A servo motor with a 40 mm square frame needs a body round its stator. It joins two end shields 38 mm apart, carries 0.76 N m and leads away 35 W. Yearly need: 20,000.

Datum: front end face and axis; the cable side is at 90°.
- Stator stack: 37.02 mm across, from 6.1 to 29.55 mm, pushed in from the rear. A tab 3 mm wide reaches radius 19.4 at 135°. The stack is bonded at 120 °C. The insulator on its front, 35.6 mm across without its moulding gates, reaches forward to 1.95 mm.
- Shield spigots, 1.5 mm long: 36.37 mm in front, 36.97 mm behind.
- M3 tie screws pass at 135° and 315° on a 46 mm circle.
- At 45° and 225° on that circle, M4 screws with 7 mm heads, and their key, must pass outside the body.
- A sleeve of 6.3 x 2.1 mm with the power wires enters on the cable side at 36.9 mm.
- A cable hood on that side has two M2 screws at 35.1 mm, 7.7 mm either side of centre.

Stack and passing screws leave little metal between them: with a 37 mm bore, the wall is 0.9 mm at the scallops. A casting with 1 degree of draft would lose 0.66 mm of that over 38 mm, so I use a 6063-T6 extrusion, sawn and bored.

The front 6.1 mm is bored to only 36.4 mm. That land stops the stack and centres the front shield. Heating by 100 K opens the bore by about 0.085 mm, enough to slip over a stack 0.02 mm oversize without a hard press on the thin wall.

A 3.2 mm groove runs the full length for the tab, which takes the torque. The tie screws have 3.4 mm holes in the two full corners.

The wire opening is 6.6 mm wide and open at the rear end. Behind the hood screws the wall is only about 3.2 mm thick, so their threads go right through and must be sealed with thread lock.

CAD program (build123d, mm):

```python
"""Stator housing."""

import math
from build123d import *

FRAME = 40
CORNER_R = 2
SCALLOP_EDGE, SCALLOP_ROOT, SCALLOP_R, SCALLOP_LIP_R = 12, 13, 4, 1  # room for an M4 head and its key
BOLT_CIRCLE = 46
MOUNT_ANGLE = 45
TIE_HOLE = 3.4
TIE_ANGLE = 135
SMALL_THREAD = 2
LEAD_IN = 0.3
FRONT_L = 7.5
HOUSING_L = 38
HOUSING_BORE, HOUSING_LAND = 37, 36.4  # the land stops the stack, and clears the front insulator's gates
GROOVE_W, GROOVE_TOP, GROOVE_R = 3.2, 19.7, 0.4  # takes the laminations' tab
WINDOW_W, WINDOW_L, WINDOW_R = 6.6, 5.5, 2.1  # lets the power cores in
STACK_Z = 13.6
HOOD_SCREW_AT = 7.7
POWER_HOOD_Z = 42.6


def polar(radius, angle):
    return radius * math.cos(math.radians(angle)), radius * math.sin(math.radians(angle))


def outline(corners, plane=Plane.XY):
    """A sketch through corners (u, v) or (u, v, radius)."""
    with BuildSketch(plane) as shape:
        with BuildLine():
            FilletPolyline(*[c[:2] for c in corners], radius=[c[2] if c[2:] else 0 for c in corners], close=True)
        make_face()
    return shape.sketch


def frame_corners(scallops):
    """The frame's square, with a scallop at each corner whose angle is listed."""
    half, corners = FRAME / 2, []
    for quarter in range(4):
        scallop = [(half, SCALLOP_EDGE, SCALLOP_LIP_R), (SCALLOP_ROOT, SCALLOP_ROOT, SCALLOP_R), (SCALLOP_EDGE, half, SCALLOP_LIP_R)]
        for x, y, radius in scallop if 45 + 90 * quarter in scallops else [(half, half, CORNER_R)]:
            corners.append((*[(x, y), (-y, x), (-x, -y), (y, -x)][quarter], radius))
    return corners


BODY_CORNERS = frame_corners((MOUNT_ANGLE, MOUNT_ANGLE + 180))
TIE_HOLES = [polar(BOLT_CIRCLE / 2, TIE_ANGLE + a) for a in (0, 180)]
HOOD_HOLES = [(0, side * HOOD_SCREW_AT) for side in (1, -1)]


def hood_seat(z, turn=0):
    """Where a hood stands on the cable side: its nose points to the front end, turned toward +x by turn."""
    return Location(Plane((0, FRAME / 2, z), x_dir=(math.sin(math.radians(turn)), 0, -math.cos(math.radians(turn))), z_dir=(0, 1, 0)))


shoulder = STACK_Z - FRONT_L
with BuildPart() as housing:
    extrude(outline(BODY_CORNERS), HOUSING_L)
    revolve(outline([(0, 0), (HOUSING_LAND / 2 + LEAD_IN, 0), (HOUSING_LAND / 2, LEAD_IN), (HOUSING_LAND / 2, shoulder), (HOUSING_BORE / 2, shoulder),
                     (HOUSING_BORE / 2, HOUSING_L - LEAD_IN), (HOUSING_BORE / 2 + LEAD_IN, HOUSING_L), (0, HOUSING_L)], Plane.XZ), Axis.Z, mode=Mode.SUBTRACT)
    with BuildSketch():
        with PolarLocations(GROOVE_TOP - GROOVE_W / 2, 1, TIE_ANGLE):
            RectangleRounded(GROOVE_W, GROOVE_W, GROOVE_R)
    extrude(amount=HOUSING_L, mode=Mode.SUBTRACT)
    with Locations(*TIE_HOLES):
        Hole(TIE_HOLE / 2)
    with BuildSketch(Plane.XZ.offset(-FRAME / 2)):
        with Locations((0, HOUSING_L)):
            RectangleRounded(WINDOW_W, 2 * WINDOW_L, WINDOW_R)
    extrude(amount=FRAME / 4, mode=Mode.SUBTRACT)
    with Locations(hood_seat(POWER_HOOD_Z - FRONT_L)), Locations(*HOOD_HOLES):
        Hole(SMALL_THREAD / 2, depth=5)  # the wall is too thin for blind holes: the screws' locking compound seals these two

result = housing.part
```
